Please design the shaft that joins a small gear wheel to a toy aircraft's propeller. Heights are from the upper bush's top face.

Two oiled bronze bushes, bore 1.5 mm, lie from −7.9 to −5.9 and from −2 to 0. The wheel's underside sits at +0.5; its bore is 1.53 mm and 2.9 mm long. A washer of 1.5 mm bore lies on the wheel, and both are fitted from above. The shaft then passes a 1.9 mm hole between +4.0 and +4.9. The propeller's blind bore ends at +12.9: its last 2 mm measure 1.33 mm, the rest 1.44.

It turns at up to 14,400 rpm and carries 4.5 mN m at most. Fitting a propeller pushes down with up to 43 N, which must not shift the wheel. 800,000 are needed a year.

At 14,400 rpm the journal slides at 1,508 rad/s × 0.73 mm = 1.1 m/s, so it needs a hard, smooth surface. I use 420 stainless steel, hardened, with the journal ground to 1.46 mm for 0.04 mm of clearance.

A collar 2.5 mm across and 0.5 mm thick stands on the upper bush. It takes the 43 N and sets the wheel's height, so no press depth matters. At this number, heading the collar from 1.6 mm wire wastes less than turning it.

Above the collar, a knurled seat of 1.6 mm holds the wheel with 0.07 mm of interference. The end beyond is 1.4 mm, so wheel and washer pass over it freely. It is knurled too and bites the propeller's 1.33 mm bore. Torsion there is 16 × 4.5 / (π × 1.4³) = 8 MPa, which is slight. The shaft is 21.3 mm long, and both ends are chamfered for entry.

CAD program (CadQuery, mm):

```python
"""Rotor shaft."""

import cadquery as cq

LEAD_IN = 0.3
WHEEL_HUB_L = 2.9
BUSH_L = 2
BUSH_Z = (14.5, 20.4)
JOURNAL_D, SHAFT_COLLAR_D, SHAFT_COLLAR_T, SEAT_D, KNURL_D = 1.46, 2.5, 0.5, 1.6, 1.4
SHAFT_FOOT, SHAFT_Z, SHAFT_TOP = 14, BUSH_Z[1] + BUSH_L, 35.3
JOURNAL_L, SEAT_END, SHAFT_L = SHAFT_Z - SHAFT_FOOT, SHAFT_COLLAR_T + WHEEL_HUB_L - 0.4, SHAFT_TOP - SHAFT_Z
SHAFT_PROFILE = [(0, -JOURNAL_L), (JOURNAL_D / 2 - 0.15, -JOURNAL_L), (JOURNAL_D / 2, LEAD_IN - JOURNAL_L), (JOURNAL_D / 2, 0), (SHAFT_COLLAR_D / 2, 0),
                 (SHAFT_COLLAR_D / 2, SHAFT_COLLAR_T), (SEAT_D / 2, SHAFT_COLLAR_T), (SEAT_D / 2, SEAT_END), (KNURL_D / 2, SEAT_END + LEAD_IN),
                 (KNURL_D / 2, SHAFT_L - LEAD_IN), (KNURL_D / 2 - 0.15, SHAFT_L), (0, SHAFT_L)]


def make_rotor_shaft():
    """The collar stands on the upper bush and carries the wheel, which passes freely over the thinner end. Seat and tip are knurled, and drawn at the knurls' crests"""
    return cq.Workplane("XZ").polyline(SHAFT_PROFILE).close().revolve(360, (0, 0, 0), (0, 1, 0))


result = make_rotor_shaft()
```
